Four of these join the landing legs of a spraying drone to the underside of its moulded frame. Datum: the point where the leg's axis meets the frame; x points the way the leg leans.

- The leg is a 20.6 mm aluminium tube, 22.3° off vertical, ending 12 mm from the frame along its axis, with a 0.8 mm chamfer round its end. M4 bolts cross it horizontally, 24 and 39 mm from the frame.
- The frame has holes for M5 bolts at x = -20 and 25 mm. They are driven from above; their lock nuts, 8 mm across flats, are underneath, the outer one hidden by the leg.
- A hard landing pushes up with 560 N and bends the joint with up to 36 N·m.
- A bent leg must come out with hand tools.
- Wet, muddy, with crop chemicals.
- 6,000 a year, the same piece at every corner.

The slanted socket on a flat flange is awkward to machine but easy to mould if the tool opens along the leg. PA6-GF30 gives the strength; the bolt holes are drilled afterwards, because they lie across the draw.

The flange is 58 x 30 mm and 6 mm thick. The barrel reaches 48 mm down the leg. It is 26 mm across at the mouth and thickens toward the frame, where the bending is greatest. At the upper cross bolt, with the holes taken off, 36 N·m over roughly 1,000 mm³ is about 36 MPa.

The bore narrows from 21.4 mm at the mouth to 20.7 mm at its floor. The draft thus helps the tube in and still steadies its end. A 3 mm floor takes the push of landing, so the bolts needn't. Above the floor the socket is hollowed to avoid a thick lump.

Two ribs, 8.3 mm apart, hold the outer nut, which no spanner could reach behind the leg.

The model, in CadQuery:

```python
"""Leg socket. Origin where the leg's axis meets the frame."""

from math import acos, cos, radians, sin, tan
import cadquery as cq

DRAFT = 1
CLEAR = {3: 3.4, 4: 4.5, 5: 5.5, 6: 6.6}  # ISO 273 clearance holes
WALL = 3
SKID_LEAN = 10
LEG_RAKE = 20
LEG_SHORT = 12  # the tube ends this far from the frame
SOCKET_D, SOCKET_L, SOCKET_BORE, SOCKET_FLANGE, SOCKET_W, SOCKET_TAPER = 26, 48, 21.4, 6, 30, 1.5
SOCKET_R = 0.8
SOCKET_BOLTS, LEG_BOLTS = (-20, 25), (24, 39)
NUT_TRAP = (14, 2, 2.8)


def rod(start, way, d, length, draft=0):
    """A round bar or hole; with draft it narrows on its way."""
    start, way = cq.Vector(start), cq.Vector(way)
    if draft:
        return cq.Solid.makeCone(d / 2, d / 2 - length * tan(radians(draft)), length, start, way)
    return cq.Solid.makeCylinder(d / 2, length, start, way)


LEG_SPLAY = acos(cos(radians(LEG_RAKE)) * cos(radians(SKID_LEAN)))  # radians
down = cq.Vector(sin(LEG_SPLAY), 0, -cos(LEG_SPLAY))


def socket_pocket():
    """Hollows the socket over the floor that the tube ends on"""
    up = -down
    return rod(up * (WALL - LEG_SHORT), up, SOCKET_BORE + 1, 2 * LEG_SHORT, -DRAFT)


NUT = {3: (5.5, 4), 4: (7, 5), 5: (8, 6.2)}  # across flats, height
drilled = True

# flange, slanting along the leg
outline = (
    cq.Workplane("XY", origin=(sum(SOCKET_BOLTS) / 2, 0, 0))
    .rect(SOCKET_BOLTS[1] - SOCKET_BOLTS[0] + 13, SOCKET_W)
    .val()
)
outline = outline.fillet2D(12, outline.Vertices())
flange = cq.Solid.extrudeLinear(outline, [], down * (SOCKET_FLANGE / cos(LEG_SPLAY)))

# tube socket, cut off level with the frame
above = cq.Workplane("XY").box(100, 100, 50, centered=(True, True, False))
sleeve = cq.Workplane(
    obj=rod(down * SOCKET_L, -down, SOCKET_D, SOCKET_L + 8, -SOCKET_TAPER)
).cut(above)

socket = (
    cq.Workplane(obj=flange)
    .union(sleeve)
    .cut(rod(down * SOCKET_L, -down, SOCKET_BORE, SOCKET_L - LEG_SHORT, 0.55 * DRAFT))
    .cut(socket_pocket())
)

# inside corners: under the flange and on both sides of the floor
socket = socket.edges(
    cq.selectors.BoxSelector((-20, -14.9, -20), (20, 14.9, -3), boundingbox=True)
).fillet(SOCKET_R)

# ribs that hold the nut
ribs = (
    cq.Workplane("XY", origin=(SOCKET_BOLTS[1] - 2, 0, -SOCKET_FLANGE))
    .rarray(1, NUT[5][0] + 0.3 + NUT_TRAP[1], 1, 2)
    .rect(*NUT_TRAP[:2])
)
for rib in ribs.vals():
    socket = socket.union(cq.Solid.extrudeLinear(rib, [], down * NUT_TRAP[2]))

if drilled:
    for z in LEG_BOLTS:
        socket = socket.cut(rod(down * z - cq.Vector(0, SOCKET_D, 0), (0, 1, 0), CLEAR[4], 2 * SOCKET_D))
    for x in SOCKET_BOLTS:
        socket = socket.cut(rod((x, 0, 0), (0, 0, -1), CLEAR[5], SOCKET_FLANGE))

result = socket
```
